The plastic side shell of a delivery robot hangs on its tube frame, and this bracket carries one of the shell's screws far in from the nearest tube, a 20 mm square steel hoop with 2 mm corners. Taking the hoop's outboard side as datum, the shell's inner face lies 33.3 mm farther out, and the M4 screw enters it from outside, 96.5 mm beyond the hoop's inner edge toward the middle of the body. Someone leaning on the shell may put 300 N on this one screw, square to the shell; the place is damp, and 80 are needed a year.

A flat strip reaching 96.5 mm would bend easily under a push on its face. I fold 1.5 mm mild steel into a channel 26 mm wide, so that two webs stand on edge in the direction of the load.

The webs are about 22 mm deep where they leave the hoop and taper toward the screw. With 300 N the stress is about 117 MPa at the hoop and 125 MPa midway, about half of yield, so little metal is idle. At the root they step round the hoop's corner and reach 10 mm down its inner face, which gives weld on two faces.

The channel's back is kept only as a 29 mm long seat under the shell. It has a 6 mm hole for an M4 rivet nut, drilled after welding so that distortion doesn't move the screw. Laser and press brake make it without a special tool. Bare mild steel would rust in the damp, so the tab is painted with the frame once the hole is drilled.

The model, in CadQuery:

```python
"""Long tab.

Z runs outboard from the hoop's outboard side. X runs toward the middle of the body and starts 21.5 mm short of the hoop's inner edge, so the screw is at X = 118.
"""

import cadquery as cq

THIN = 1.5
SKIN_T = THIN
SKIN_HALF = 236
WALL_Y = 272
SHELL_T = 2.7
LONG_TAB = 118
TAB_W = 26
TAB_RISE = WALL_Y - SHELL_T - SKIN_HALF
TAB_SEAT = (-20, 9)
TAB_ROOT = 10
TAB_WEB = 10
HOOP_TUBE = (20, 1.5, 2)
HOOP = HOOP_TUBE[0]
RIVET_NUT = {3: (5, 9), 4: (6, 11), 5: (7, 12), 6: (9, 15)}  # by thread: hole and length

reach = LONG_TAB

rise, half, inner = TAB_RISE, TAB_W / 2, SKIN_T + HOOP + 0.4
(start, end), heel = (reach + x for x in TAB_SEAT), inner - TAB_ROOT - 3

channel = (
    cq.Workplane("XY", origin=(0, 0, -TAB_ROOT))
    .box(end, TAB_W, rise + TAB_ROOT, centered=(False, True, False))
    .edges("|X and >Z")
    .fillet(2 * THIN)
    .faces("<Z or <X or >X")
    .shell(-THIN)
)
side = (
    cq.Workplane("XZ")
    .polyline(
        [
            (heel, 0),
            (inner, 0),
            (inner, -TAB_ROOT),
            (end, rise - TAB_WEB),
            (end, rise),
            (start, rise),
            (start, rise - TAB_WEB + 2),
            (heel, TAB_ROOT),
        ]
    )
    .close()
    .extrude(half, both=True)
)
tab = (
    channel.intersect(side)
    .faces(">Z")
    .workplane(origin=(reach, 0, rise))
    .hole(RIVET_NUT[4][0], THIN)
)

result = tab
```
